This frame holds a number plate to a car and carries a tilting camera bar.

Datum: plate centre, on the mounting surface; y up, z outward.
- Plate: 304.8 x 152.4 mm, under 0.8 thick, behind the frame. M6 or quarter-inch cap screws on 177.8 x 120.7 centres.
- Bar: turns about y 68.25, z 13.5, radius 11.4, from x -45 to 45.
- Two brackets: feet at z 7, x ±45.4 to ±78, 24.1 wide. Each has two 5.5 mm spigots, 1 high, at x ±59.4, y 61.95 and 74.55, for M2.5 x 8 screws from behind with 5 mm heads.
- Lead, 2.8 thick, with an 11 mm and a 9.6 mm socket, each on a branch 2.8 thick: comes down near x 68, y 66 and leaves over the plate's top edge at x 86.7 in a grommet, neck 4.8 x 4.2. Bends 11.2 radius or more; pull 100 N.

Keep the plate's middle 90 mm visible. Salt, -30 to 85 C. 30,000 a year.

Thin walls, many holes and 30,000 a year point to zinc pressure die casting, painted against salt. The frame is 310 x 161 x 7 mm and hollow behind, with a 2 mm face and 2 mm walls, so that it fills and cools evenly and stays light.

The outer lip stands round the plate, which lies in a 0.8 mm recess. Small nibs centre it with 1 mm of play above and below. The top rail is widened to 24.5 mm for the brackets and has a trough for the bar, 0.5 mm larger in radius and open behind.

Bolt holes are 7.2 mm, in hexagonal pockets 4 mm deep that also hold an M6 hexagon head. Recesses of 5.7 mm locate the bracket spigots, with 2.2 mm of metal left under each. A 13 mm hole passes the lead's sockets, the 11 mm one first: the other and the first one's branch then take 9.6 + 2.8 = 12.4 mm, but the other way round they would need 13.8 mm. A tapered notch, open to the back, grips the grommet, and the lip beside it takes the pull.

CAD program (CadQuery, mm):

```python
"""Frame."""

from math import asin, cos, degrees, hypot, radians, sin, sqrt, tan
import cadquery as cq

DRAFT = 1.5
CORE_DRAFT = 2
CAST_FILLET = 0.5
PLATE_W, PLATE_PLAY = 152.4, 1
BOLT_PITCH = (177.8, 120.7)
BOLT_HOLE, HEX_AF, HEX_DEPTH = 7.2, 10.4, 4
FRAME_L, FRAME_W, FRAME_H, FRAME_R, FRAME_EDGE = 310, 161, 7, 11, 0.5
RAIL, TOP_RAIL = 10, 24.5
TAB_R, TAB_BLEND, WINDOW_R = 7.6, 6, 1.2
FRAME_WALL, PLATE_SEAT = 2, 0.8  # the outer lip stands round the plate
NIB_X, NIB_W = 120, 2  # nibs that centre the plate
DRAIN_W, BAR_ROOM = 14, 0.5  # trough and drain slot under the bar
PAD_D, PAD_Z = 9, 3.6  # pads under the bracket screws
LEAD_HOLE_AT, LEAD_HOLE = (23.5, 0), 13  # under each bracket: a drain, and on the right it passes the finished lead with its sockets
BAR_Y = (FRAME_W - TOP_RAIL) / 2
BAR_AF = 22
FACETS = 12
BAR_R = BAR_AF / 2 / cos(radians(180 / FACETS))
JOURNAL_END = 55
SEAL_HEAD = (7.5, 1)
BRACKET_X = 45.4
AXIS_H = 6.5
BRACKET_SCREWS = [(14, y) for y in (-6.3, 6.3)]  # the lead passes between their bosses
SPIGOT_D, SPIGOT_H, SPIGOT_PLAY = 5.5, 1, 0.2
FRAME_SCREWS = [(side * (BRACKET_X + x), BAR_Y + y) for side in (-1, 1) for x, y in BRACKET_SCREWS]
BRACKET_SCREW = (2.5, 8, 5, 2.1)  # ISO 7045
SCREW_PLAY = 0.4
CABLE_D = 2.8
LEAD_BEND, LEAD_ROOM = 4 * CABLE_D, 1.9  # radius of every bend, and room round the centre line
GROMMET_Y = 75.5
GROMMET_NECK = 4.8
GROMMET_GRIP = 0.15
GROMMET_H = FRAME_H - FRAME_WALL - PLATE_SEAT
LEAD_TOP = cq.Vector(JOURNAL_END + SEAL_HEAD[1], BAR_Y, FRAME_H + AXIS_H)
LEAD_Y, LEAD_Z = GROMMET_Y - LEAD_BEND, PLATE_SEAT + GROMMET_H / 2
LEAD_DROP = hypot(LEAD_TOP.y - LEAD_Y, LEAD_TOP.z - LEAD_Z)
LEAD_X = LEAD_TOP.x + sqrt(LEAD_DROP * (4 * LEAD_BEND - LEAD_DROP))
GROMMET_X = LEAD_X + LEAD_BEND


def slope(length, angle=DRAFT):
    return length * tan(radians(angle))


def rounded_block(length, width, radius, height):
    """A block with round corners that narrows upwards with the draft."""
    outline = cq.Sketch().rect(length, width).vertices().fillet(radius)
    return cq.Workplane().placeSketch(outline).extrude(height, taper=DRAFT)


def widening_blocks(points, length, width, height):
    """Blocks of that size at z = 0 which widen upwards with the draft."""
    grow = 2 * slope(height)
    return (
        cq.Workplane(origin=(0, 0, height))
        .pushPoints(points)
        .rect(length + grow, width + grow)
        .extrude(-height, taper=DRAFT)
    )


def frame_window(z, grow=0):
    """The window's outline at height z, moved outwards by grow."""
    top = FRAME_W / 2 - TOP_RAIL
    tab_x, tab_y = BOLT_PITCH[0] / 2, BOLT_PITCH[1] / 2
    blend_y = FRAME_W / 2 - RAIL - TAB_BLEND
    blend_out, blend_in = tab_x + TAB_R + TAB_BLEND, tab_x - TAB_R - TAB_BLEND
    corner_x, corner_y = FRAME_L / 2 - RAIL - WINDOW_R, FRAME_W / 2 - RAIL - WINDOW_R
    lean = asin((tab_y - top + WINDOW_R) / (TAB_R + WINDOW_R))
    top_x = tab_x - (TAB_R + WINDOW_R) * cos(lean)
    lean = degrees(lean)

    # centre, radius, start and end angle of each arc, clockwise round the window
    right = [
        (top_x, top - WINDOW_R, WINDOW_R + grow, 90, lean),
        (tab_x, tab_y, TAB_R - grow, 180 + lean, 360),
        (blend_out, blend_y, TAB_BLEND + grow, 180, 90),
        (corner_x, corner_y, WINDOW_R + grow, 90, 0),
        (corner_x, -corner_y, WINDOW_R + grow, 0, -90),
        (blend_out, -blend_y, TAB_BLEND + grow, -90, -180),
        (tab_x, -tab_y, TAB_R - grow, 0, 180),
        (blend_in, -blend_y, TAB_BLEND + grow, 0, -90),
    ]
    left = [(-x, y, r, 180 - end, 180 - start) for x, y, r, start, end in reversed(right)]

    outline, here = cq.Workplane(origin=(0, 0, z)), None
    for x, y, r, start, end in right + left:
        first, middle, last = [
            (x + r * cos(radians(a)), y + r * sin(radians(a))) for a in (start, (start + end) / 2, end)
        ]
        if here is None:
            outline = outline.moveTo(*first)
        elif hypot(first[0] - here[0], first[1] - here[1]) > 0.001:
            outline = outline.lineTo(*first)
        outline = outline.threePointArc(middle, last)
        here = last
    return outline.close().val()


def plate_recess(depth):
    recess = rounded_block(FRAME_L - 2 * FRAME_WALL, FRAME_W - 2 * FRAME_WALL, FRAME_R - FRAME_WALL, depth)
    nibs = [(x, y) for x in (-NIB_X, NIB_X) for y in (-FRAME_W / 2, FRAME_W / 2)]
    return recess.cut(widening_blocks(nibs, NIB_W, FRAME_W - PLATE_W - 2 * PLATE_PLAY, depth))


def frame_hollow():
    """The channel in the frame's back, which stops at the bolt bosses and the bar's trough."""
    depth = FRAME_H - FRAME_WALL
    bolts = [(x * BOLT_PITCH[0] / 2, y * BOLT_PITCH[1] / 2) for x in (-1, 1) for y in (-1, 1)]
    window = cq.Solid.makeLoft(
        [frame_window(0, FRAME_WALL), frame_window(depth, FRAME_WALL + slope(depth))], True
    )
    channel = (
        plate_recess(depth)
        .cut(cq.Workplane(obj=window))
        .cut(widening_blocks(bolts, 2 * TAB_R, 2 * TAB_R - FRAME_WALL, depth))
        .cut(widening_blocks([(0, BAR_Y)], 2 * (BRACKET_X + FRAME_WALL), TOP_RAIL, depth))
        .faces(">Z")
        .edges()
        .fillet(CAST_FILLET)
    )
    # the lead's bend takes a bite out of one boss
    bite = cq.Workplane(origin=(LEAD_X, LEAD_Y, 0)).box(4 * LEAD_BEND, LEAD_BEND, 2 * FRAME_H)
    lead = (
        cq.Workplane(origin=(LEAD_X, GROMMET_Y, 0))
        .circle(LEAD_BEND + LEAD_ROOM)
        .extrude(depth, taper=DRAFT)
        .faces(">Z")
        .edges()
        .fillet(CAST_FILLET)
        .intersect(bite)
    )
    return channel.union(lead)


def frame_back():
    """All that is hollow behind the frame: channel, plate recess, and the grommet's notch."""
    back = frame_hollow()
    for x, y in FRAME_SCREWS:
        pad = cq.Solid.makeCone(PAD_D / 2, PAD_D / 2 + slope(FRAME_H, 3), FRAME_H, cq.Vector(x, y, PAD_Z))
        back = back.cut(cq.Workplane(obj=pad))
    notch = (
        cq.Workplane()
        .center(GROMMET_X, FRAME_W / 2)
        .rect(GROMMET_NECK - 2 * GROMMET_GRIP + 2 * slope(LEAD_Z, 3), 4 * FRAME_WALL)
        .extrude(FRAME_H - FRAME_WALL, taper=3)
    )
    return back.union(plate_recess(PLATE_SEAT)).union(notch)


face = cq.Workplane(origin=(0, 0, FRAME_H))
bar = (
    cq.Workplane("YZ", origin=(0, BAR_Y, FRAME_H + AXIS_H))
    .circle(BAR_R + BAR_ROOM)
    .extrude(FRAME_L / 2, both=True)
)
drain = (
    cq.Workplane(origin=(0, BAR_Y, FRAME_H))
    .rect(2 * BRACKET_X, DRAIN_W)
    .extrude(-FRAME_H, taper=DRAFT)
)
trough = (
    cq.Workplane(origin=(0, BAR_Y, FRAME_H))
    .rect(2 * BRACKET_X, TOP_RAIL)
    .extrude(-FRAME_H, taper=DRAFT)
    .intersect(bar)
    .union(drain)
)

window = cq.Solid.makeLoft([frame_window(0, -slope(FRAME_H)), frame_window(FRAME_H)], True)
frame = (
    rounded_block(FRAME_L, FRAME_W, FRAME_R, FRAME_H)
    .cut(cq.Workplane(obj=window))
    .faces(">Z")
    .edges()
    .fillet(FRAME_EDGE)
    .cut(trough)
    .cut(frame_back())
)
frame = (
    frame.copyWorkplane(face)
    .rarray(*BOLT_PITCH, 2, 2)
    .polygon(6, 2 * (HEX_AF / 2 + slope(HEX_DEPTH, CORE_DRAFT)) / cos(radians(30)))
    .cutBlind(-HEX_DEPTH, taper=CORE_DRAFT)
    .copyWorkplane(face)
    .rarray(*BOLT_PITCH, 2, 2)
    .hole(BOLT_HOLE)
    .copyWorkplane(face)
    .pushPoints(FRAME_SCREWS)
    .cboreHole(BRACKET_SCREW[0] + SCREW_PLAY, SPIGOT_D + SPIGOT_PLAY, SPIGOT_H + SPIGOT_PLAY)
    .copyWorkplane(face)
    .pushPoints([(side * (BRACKET_X + LEAD_HOLE_AT[0]), BAR_Y + LEAD_HOLE_AT[1]) for side in (-1, 1)])
    .circle(LEAD_HOLE / 2)
    .cutBlind(-FRAME_H)
)

# the lead holes are rounded where they open into the channel
result = (
    frame.edges("%CIRCLE")
    .filter(
        lambda e: abs(e.radius() - LEAD_HOLE / 2) < 0.01
        and abs(e.Center().z - (FRAME_H - FRAME_WALL)) < 0.01
    )
    .fillet(CAST_FILLET)
)
```
